A free-turning wheel guides a rubber track round each end of a slope mower's track frame. 1,600 are needed a year. Sizes are from the wheel's centre.

- The axle lies 96 mm above the ground; the track is 24 mm thick under the wheel.
- The track has pockets 18 mm wide along its middle, which the wheel must bridge, and two rows of guide horns with 30.7 mm between them.
- Two sealed bearings 15 x 35 x 11 sit 8 mm apart about the centre. Circlips for a 35 mm bore, 1.5 thick, hold them in grooves of 37 mm.
- Spacer collars of 34 mm diameter begin 18 mm from the centre on each side and need centring while the axle is out.
- The supporting fork is 62 mm wide inside. Beyond 37 mm radius the wheel passes a 34 mm window.
- Radial load up to 3.0 kN: two strands at 1,150 N plus half the machine's weight of 140 kg.
- Mud, grit and water.

Axle height less track thickness gives a 72 mm radius, so the tread is 144 mm across. The rim is 28 mm wide: it bridges the 18 mm pockets and leaves about 1.3 mm to the horns on each side.

Grey iron suits a wheel loaded mainly in compression and running in grit. Turned from solid, each would start as a 6.4 kg steel billet, so it is sand-cast with an 8 mm web between a 9 mm rim and a 50 mm hub. Draft of 2 degrees and 3 mm fillets let the pattern draw and the iron fill.

Only the tread, hub ends and bore are turned. The bore runs straight through at 34.98 mm, a light press for both bearings, so they share one axis. Grooves 1.6 mm wide start 15 mm from the centre, just outside the bearings. The hub is 50 mm long, so its ends reach 7 mm over each spacer's collar and centre it, and it still fits the fork.

CAD program (FreeCAD, mm):

```python
"""Idler."""

import math
import FreeCAD as App
import Part
from FreeCAD import Vector

IDLER_D = 144
RIM_W, RIM_T, WEB_T = 28, 9, 8  # the rim spans the track's pockets
WHEEL_HUB_D, WHEEL_HUB_W = 50, 50
CAST_DRAFT, CAST_FILLET = 2, 3
BEARING_D = 35
BEARING_W = 11
BEARING_GAP = 8
BEARING_END, BEARING_SEAT = BEARING_GAP / 2 + BEARING_W, BEARING_D - 0.02  # the seat is N7
CIRCLIP_D = 37
CIRCLIP_SLOT = 1.6

d = IDLER_D

top, seat = WHEEL_HUB_W / 2, BEARING_SEAT / 2
lean = math.tan(math.radians(CAST_DRAFT))
hub, rim = WHEEL_HUB_D / 2, d / 2 - RIM_T

# upper half of the section, as (radius, z), from the bore out to the tread
half = [
    (seat, BEARING_END),
    (CIRCLIP_D / 2, BEARING_END),
    (CIRCLIP_D / 2, BEARING_END + CIRCLIP_SLOT),
    (seat, BEARING_END + CIRCLIP_SLOT),
    (seat, top - 1),
    (seat + 0.5, top),
    (hub - (top - WEB_T / 2) * lean, top),
    (hub, WEB_T / 2),
    (rim, WEB_T / 2),
    (rim + (RIM_W - WEB_T) / 2 * lean, RIM_W / 2),
    (d / 2 - 1, RIM_W / 2),
    (d / 2, RIM_W / 2 - 1),
]
corners = half + [(r, -z) for r, z in reversed(half)]
points = [Vector(r, 0, z) for r, z in corners]
section = Part.Face(Part.makePolygon(points + points[:1]))
wheel = section.revolve(Vector(0, 0, 0), Vector(0, 0, 1), 360)

# cast fillets where the web meets the hub and the rim
web_edges = [e for e in wheel.Edges if abs(abs(e.CenterOfMass.z) - WEB_T / 2) < 1e-4]
result = wheel.makeFillet(CAST_FILLET, web_edges)
Part.show(result)
```
